Antenna masts on this aircraft fold flat for transport and stand upright in flight. The fork is the fixed half of the hinge. Use the pivot axis as datum.

It stands on a 1.5 mm plate, 9.5 below the pivot, held by M2.5 x 6 screws from underneath at 6.5 either side. The mast's knuckle is 4.5 thick across its flats and turns on a 2.5 x 12 pin. Its shank is 5.95 across. The swing is 90 degrees, from level to upright, and the fork must end it both ways.

A sprung sleeve, 9.95 outside, slides on the shank. While the mast swings, the sleeve's end rides on the fork 9.5 from the pivot. When the mast is upright it must drop 4 mm and lock.

The heavier mast is 53 g, centred 140 up; a 10 g jolt puts 5 N there. It lives outdoors. Build quantity is 300 a year.

The sleeve has to slide round the fork and then fall into it, so the top is a 9.5 radius about the pivot with a 10 mm seat sunk 4 deep. I mill it from 6061-T6, anodised against weather and wear.

The body is 12.6 wide with a 4.6 slot for the knuckle, leaving 4 mm cheeks. The slot's floor and back both lie 3 mm from the pivot. The shank meets the floor when folded and the back when upright, so no separate stops are needed.

Upright, the jolt gives 5 x 140 = 700 N mm. The seat holds the sleeve about 7 mm above the pivot, so it feels roughly 100 N. Sideways, 100 x 2 N mm on 8 mm of its 1.3 wall is about 90 MPa, against a yield of 275.

The pin is pressed into 2.48 holes through both cheeks. Behind the slot the M2.5 thread is blind, 5.5 deep. In front, the 6.5 mm under the floor is threaded right through.

CAD program (FreeCAD, mm):

```python
"""Mast fork. About the pivot, x along the folded mast; the floor and the back of its gap end the swing."""

import FreeCAD as App
import Part
from FreeCAD import Vector

PITCH = {2: 0.4, 2.5: 0.45, 3: 0.5}
MAST_PIVOT_H = 9.5
FORK_R, FORK_W, FORK_GAP, FORK_FLOOR, FORK_SEAT_D, FORK_SEAT_Z = 9.5, 12.6, 4.6, -3, 10, 5.5
FORK_HOLES, FORK_THREAD = [(-6.5, 0), (6.5, 0)], 5.5
PIVOT_FIT = 2.48


def tapped(at, direction, d, depth):
    """Blind tapped holes, drilled three pitches deeper than their thread."""
    thread = Part.makeCylinder(d / 2, depth, at, direction)
    drill = Part.makeCylinder((d - PITCH[d]) / 2, depth + 3 * PITCH[d], at, direction)
    return thread.fuse(drill)


arc = Part.Arc(Vector(FORK_R, -FORK_W / 2, 0), Vector(0, -FORK_W / 2, FORK_R), Vector(-FORK_R, -FORK_W / 2, 0))
sides = Part.makePolygon([
    Vector(-FORK_R, -FORK_W / 2, 0),
    Vector(-FORK_R, -FORK_W / 2, -MAST_PIVOT_H),
    Vector(FORK_R, -FORK_W / 2, -MAST_PIVOT_H),
    Vector(FORK_R, -FORK_W / 2, 0),
])
profile = Part.Wire([arc.toShape()] + sides.Edges)
fork = Part.Face(profile).extrude(Vector(0, FORK_W, 0))

gap = Part.makeBox(2 * FORK_R, FORK_GAP, 2 * FORK_R, Vector(FORK_FLOOR, -FORK_GAP / 2, FORK_FLOOR))
gap = gap.makeFillet(1.3, [e for e in gap.Edges if e.BoundBox.ZLength > FORK_R])
fork = fork.cut(gap)

fork = fork.cut(Part.makeCylinder(FORK_SEAT_D / 2, FORK_R, Vector(0, 0, FORK_SEAT_Z)))
fork = fork.cut(Part.makeCylinder(PIVOT_FIT / 2, FORK_W, Vector(0, -FORK_W / 2, 0), Vector(0, 1, 0)))

blind, through = [Vector(x, y, -MAST_PIVOT_H) for x, y in FORK_HOLES]
fork = fork.cut(tapped(blind, Vector(0, 0, 1), 2.5, FORK_THREAD))
fork = fork.cut(Part.makeCylinder(2.5 / 2, MAST_PIVOT_H + FORK_FLOOR, through))

result = fork.removeSplitter()
Part.show(result)
```
